A bought swivel caster has to hang under the nose of a narrow arm on a shop robot. The carrier is the piece between them. The datum is the caster's swivel axis.

- Caster below: a 60 × 60 mm plate, 3 mm thick, with four M6 screws on a 46 mm square, each 12 mm long. Its wheel meets the floor 25 mm from the swivel axis, and swings all round it.
- Arm above: 15 mm wide, its centre plane 6 mm to one side of the swivel axis. Two M6 screws come down through it, 15 mm ahead of the axis and 15 mm behind it, and reach 7.5 mm below its seat.
- Load: 450 N upward, with 150 N sideways at the floor, 100 mm below the caster's plate.
- The same piece should serve on the left and the right.
- Wet-mopped floors; 300 a year.

Side load on a narrow seat is the hard case. It is worst with the wheel trailing out to the side, away from the arm: 150 N at 110 mm below the arm, plus 450 N at 6 + 25 = 31 mm, makes about 30 Nm. The screws hold that over half the arm's width, 7.5 mm, which comes to some 2 kN on each. That is about 100 MPa in an M6, which it carries easily.

Those screws have only 7.5 mm of thread, so I choose mild steel, where that is enough for an M6. At 10 mm thick the plate also gives the caster's screws 9 mm of thread, and no screw end reaches the piece on the other side.

The outline is a 64 mm square with 9 mm corners, slightly larger than the caster's plate. All six holes are tapped right through. Turned half round, the plate brings the 6 mm offset to the other side, so one piece serves both. It is laser-cut, drilled and tapped in a jig, then zinc-plated.

The part in build123d (millimetres):

```python
"""Caster carrier."""

from build123d import *

Z = Vector(0, 0, 1)


def grid(dx, dy, x=0, y=0):
    """The corners of a dx by dy rectangle about x, y; two points if one size is 0."""
    return sorted({(x + i * dx / 2, y + j * dy / 2) for i in (-1, 1) for j in (-1, 1)})


CASTER_X = 170
CASTER_HOLES = grid(46, 46)
ROCKER_X = 164
CARRIER_W, CARRIER_T, CARRIER_SCREWS = 64, 10, grid(0, 30, ROCKER_X - CASTER_X)


def window(w, h, r, x=0, y=0):
    with BuildSketch() as outline:
        with Locations((x, y)):
            RectangleRounded(w, h, r)
    return outline.sketch


def discs(d, points):
    with BuildSketch() as outline:
        with Locations(*points):
            Circle(d / 2)
    return outline.sketch


outline = window(CARRIER_W, CARRIER_W, 9)
thickness = CARRIER_T
holes = [(6, CASTER_HOLES + CARRIER_SCREWS)]
cuts = ()

with BuildPart() as part:
    with BuildSketch():
        add(outline)
        for cut in (*cuts, *(discs(d, points) for d, points in holes)):
            add(cut, mode=Mode.SUBTRACT)
    extrude(amount=thickness, dir=Z)

result = part.part
```
